The filter basket of a pool robot is emptied through its floor. Please design that floor as a door. Use the basket's centre as x and y zero, x rearward, and its lower edge as z zero.

The basket is 140 mm long in x and 212 mm wide. Hinge bushes, 6 mm thick and 3 mm long, stand at x −69.5, z 6, y ±112.5 to ±115.5, between 6.2 mm bosses and 5.5 mm screw heads. At the rear wall, a catch 12 mm wide projects 2.2 mm, with its flat top at z 20. The door swings 170°.

In the robot, the door drops over an inlet collar, 34 × 164 mm, whose top is at z 9. A rubber flap must close this way in at z 24; its three plugs grip a 2 mm wall at x −23, y 0 and ±60. Springs 12.6 mm wide push up at y ±102 with about 15 N each. Guides leave x −71.1 to 73.9 free at y ±55, up to z 13, and y ±116.6 free at x −57 and 49, up to z 24.

Carried full, it holds 2 kg of wet leaves. 40,000 a year.

The latch must bend every time the basket is emptied, so I choose PP, which stands repeated bending and pool water. One injection moulding holds the plate, hinge lugs, latch and inlet neck.

The plate is 2.5 mm thick. A neck rises from it to z 24, sliding over the inlet collar with about 0.5 mm all round. A flared mouth finds the collar as the basket drops in. The neck's top is the flap's seat, and three hollow posts beside it give the plugs their 2 mm wall.

The latch is an upright arm, 24 mm wide and 2.2 mm thick, with a window that snaps over the catch by about 1.2 mm. Bent over 20 mm, it strains by about 1%. Two kilograms of leaves put about 10 N on it, and the hinge takes the rest. A lip leaning outward at the top gives the finger a hold.

Two lugs with 6.4 mm holes turn on the bushes. The holes also pass the 6.2 mm bosses and the 5.5 mm screw heads, so with these alone the open door could slide off sideways. I therefore ask the basket's designer for a washer of 3.2 × 9 × 0.8 mm under each screw's head. It overlaps the hole's edge by 1.3 mm all round, and clears the plate by 1.5 mm. Shallow round seats under the plate keep the springs in place.

CAD program (build123d, mm):

```python
"""Basket door. x and y count from the basket's centre; the basket's lower edge, the brief's z zero, lies at z = 38 here."""

import math
from build123d import *

TAB_HALF = 12
INLET = (186, 216, -80, 80)
BASKET_X = 201
BASKET_HALF = (70, 106)
BASKET_FLOOR = 38
DOOR_T = 2.5
DOOR_PIN = (-69.5, 44)
DOOR_COLLAR = 62
DOOR_CATCH = 58
DOOR_LIP = 2.9
DOOR_SLOT = (INLET[0] - BASKET_X - 2.4, INLET[1] - BASKET_X + 2.4, INLET[2] - 2.4, INLET[3] + 2.4)  # slides over the inlet's collar
SPRING_Y = 102
SPRING_SEAT = BASKET_FLOOR - DOOR_T + 1
FLAP_PLUGS = [(DOOR_SLOT[0] - 5.6, y) for y in (-60, 0, 60)]
SIDES = (-1, 1)
NEAR = Plane.XZ  # sketches in x and z; heights count toward -y
AHEAD = Plane.YZ  # sketches in y and z; heights count toward +x


def counter_clockwise(points):
    return points if sum(a[0] * b[1] - a[1] * b[0] for a, b in zip(points, [*points[1:], points[0]])) > 0 else points[::-1]


def outline(points, radius=0):
    """A closed polygon as a face, with its corners rounded."""
    face = Face(Wire.make_polygon([(*p, 0) for p in counter_clockwise(points)]))
    return face.fillet_2d(radius, face.vertices()) if radius else face


def oblong(x0, x1, y0, y1, radius=0):
    return outline([(x0, y0), (x1, y0), (x1, y1), (x0, y1)], radius)


def circle(d, at=(0, 0)):
    return Face(Wire.make_circle(d / 2, Plane((*at[:2], 0))))


def grown(box, by):
    return box[0] - by, box[1] + by, box[2] - by, box[3] + by


def beside(line, by, closed=False):
    """The polyline that runs at a distance to the left of another."""
    ways = [(Vector(*b) - Vector(*a)).normalized() for a, b in zip(line, [*line[1:], line[0]] if closed else line[1:])]
    pairs = zip([ways[-1], *ways], ways) if closed else zip([ways[0], *ways], [*ways, ways[-1]])
    steps = [Vector(-a.Y - b.Y, a.X + b.X) * (by / (1 + a.dot(b))) for a, b in pairs]
    return [(p[0] + s.X, p[1] + s.Y) for p, s in zip(line, steps)]


def inset(points, by):
    """A counter-clockwise polygon, smaller all round."""
    return beside(points, by, closed=True)


def prism(sketch, z0, z1, draft=1.0, on=Plane.XY):
    """The sketch drawn from height z0 to z1, narrowing on its way by the draft."""
    way = Vector(0, 0, abs(z1 - z0))
    edges = sketch.outer_wire().order_edges()
    if draft and all(edge.geom_type == GeomType.LINE for edge in edges):
        corners = counter_clockwise([tuple(edge @ 0)[:2] for edge in edges])
        solid = between(outline(corners), 0, outline(inset(corners, way.Z * math.tan(math.radians(draft)))), way.Z)
    else:
        solid = Solid.extrude_taper(sketch, way, draft) if draft else Solid.extrude(sketch, way)
    return (solid.mirror(Plane.XY) if z1 < z0 else solid).moved(on.location * Location((0, 0, z0)))


def across(sketch, y0=-250, y1=250):
    """A sketch in x and z, drawn straight across the robot."""
    return prism(sketch, -y1, -y0, 0, NEAR)


def between(first, z0, second, z1, on=Plane.XY):
    return Solid.make_loft([(on.offset(z) * sketch).outer_wire() for sketch, z in ((first, z0), (second, z1))], ruled=True)


def paired(*solids):
    """The solids and their twins on the other side."""
    return [*solids, *(solid.mirror(Plane.XZ) for solid in solids)]


def listed(things):
    return things if isinstance(things, list) else [things]


def pad(sketches, z0, z1, draft=1.0, on=Plane.XY):
    add([prism(sketch, z0, z1, draft, on) for sketch in listed(sketches)])


def pocket(sketches, z0, z1, draft=1.0, on=Plane.XY):
    cut([prism(sketch, z0, z1, draft, on) for sketch in listed(sketches)])


def drill(places, d, z0, z1, on=Plane.XY):
    """Holes that plain core pins form."""
    pocket([circle(d, at) for at in listed(places)], z0, z1, 0, on)


def cut(solids):
    add(solids, mode=Mode.SUBTRACT)


def post(d, at, z0, z1, draft=1.0, on=Plane.XY):
    """A round post of diameter d at z1 that thickens toward its root at z0."""
    return prism(circle(d + 2 * abs(z1 - z0) * math.tan(math.radians(draft)), at), z0, z1, draft, on)


def both(x, y, *rest):
    return [(x, side * y, *rest) for side in SIDES]


def door_latch_window():
    return prism(oblong(-6.5, 6.5, DOOR_CATCH - 5.5, DOOR_CATCH + 0.1), BASKET_HALF[0], BASKET_HALF[0] + 60, 0, AHEAD)


def door_latch_back():
    """The outer face of the door's latch, up to its finger lip."""
    a = BASKET_HALF[0]
    return [(a + DOOR_LIP, BASKET_FLOOR - DOOR_T), (a + DOOR_LIP + 0.3, DOOR_CATCH + 4), (a + 7.4, DOOR_CATCH + 13)]


(a, b), (x, z), low = BASKET_HALF, DOOR_PIN, BASKET_FLOOR - DOOR_T
with BuildPart() as part:
    pad([oblong(-a, a + DOOR_LIP, -b - 10, b + 10, 2), *[oblong(x - 5.6, x + 6, *sorted((side * (b + 1), side * (b + 10))), 1) for side in SIDES]], low, BASKET_FLOOR, 0)
    pad(oblong(*grown(DOOR_SLOT, 2.5), 6.5), BASKET_FLOOR, DOOR_COLLAR, 0.6)
    add([post(10, at, BASKET_FLOOR, DOOR_COLLAR) for at in FLAP_PLUGS])
    cut([post(6.4, at, low, DOOR_COLLAR - 2) for at in FLAP_PLUGS])
    drill(FLAP_PLUGS, 3.3, DOOR_COLLAR - 3, DOOR_COLLAR)
    pocket(oblong(*grown(DOOR_SLOT, 0.3), 4.2), low, DOOR_COLLAR, 0.6)
    pocket(oblong(*grown(DOOR_SLOT, 1.3), 5.2), low, low + 1.5, 40)  # lead-in
    drill(both(0, SPRING_Y), 13.6, low, SPRING_SEAT)
    add(paired(prism(oblong(x - 5.4, x + 5.4, b + 6.7, b + 9.3), BASKET_FLOOR, z + 5.6, 0.6)))  # hinge lugs; a 9 mm washer under each screw's head keeps them on their bushes
    cut(paired(across(circle(6.4, DOOR_PIN), b + 6, b + 12)))
    add(across(outline([*door_latch_back(), (a + 5.4, DOOR_CATCH + 13.6), (a + 1, DOOR_CATCH + 4.4), (a + 0.7, low)]), -TAB_HALF, TAB_HALF))
    cut(door_latch_window())

result = part.part
```
